If the gantry of a glass cutting table overruns, hydraulic shock absorbers catch it, and this part holds one of them on the table's welded frame. From the absorber's axis, which runs along the gantry's travel, the end of a steel cross member lies 40 mm inboard; the part sits on that member's flat side, which reaches from 5 mm below the axis to 122 mm above, while a guard hangs 88 mm above the axis and the gantry's end plate passes 78 mm outboard. The absorber has an M33 x 1.5 body with two nuts, 41 mm across flats, and takes 330 J in 50 mm, about 8.3 kN, which at one end of the table pulls the part away from the member; 160 are needed a year.

The absorber stands beside the end of its member, so the part is a plate that laps the member and reaches past it. It is laser cut from 19.05 mm S235, 170 x 115 mm, and laps the member by 95 x 85 mm, which gives the weld a long edge against the pull.

At the member's end, 8.3 kN on a 40 mm lever gives 332 N m. Counting only the 85 mm of height that laps the member, that is 65 MPa.

The hole is 34 mm, a millimetre over the thread. The absorber slides through, is set lengthwise and is clamped by a nut on each face, so the plate needs no thread. On the free sides, 35 mm from axis to edge gives the nuts, 24 mm to their corners, a full seat.

The part in CadQuery (millimetres):

```python
"""Stop block."""

import cadquery as cq

T19 = 19.05
BRIDGE_ABSORBER_THREAD = 33
STOP_BLOCK = (170, 115)
STOP_BLOCK_RIM = 35

# Laps an end cross member, and holds a shock absorber beside that member's end.
part = (
    cq.Workplane("XZ")
    .center(STOP_BLOCK_RIM - STOP_BLOCK[0] / 2, STOP_BLOCK[1] / 2 - STOP_BLOCK_RIM)
    .rect(*STOP_BLOCK)
    .extrude(T19 / 2, both=True)
    .edges("|Y")
    .fillet(10)
    .cut(
        cq.Workplane("XZ")
        .circle(BRIDGE_ABSORBER_THREAD / 2 + 0.5)
        .extrude(T19, both=True)
    )
)

result = part
```
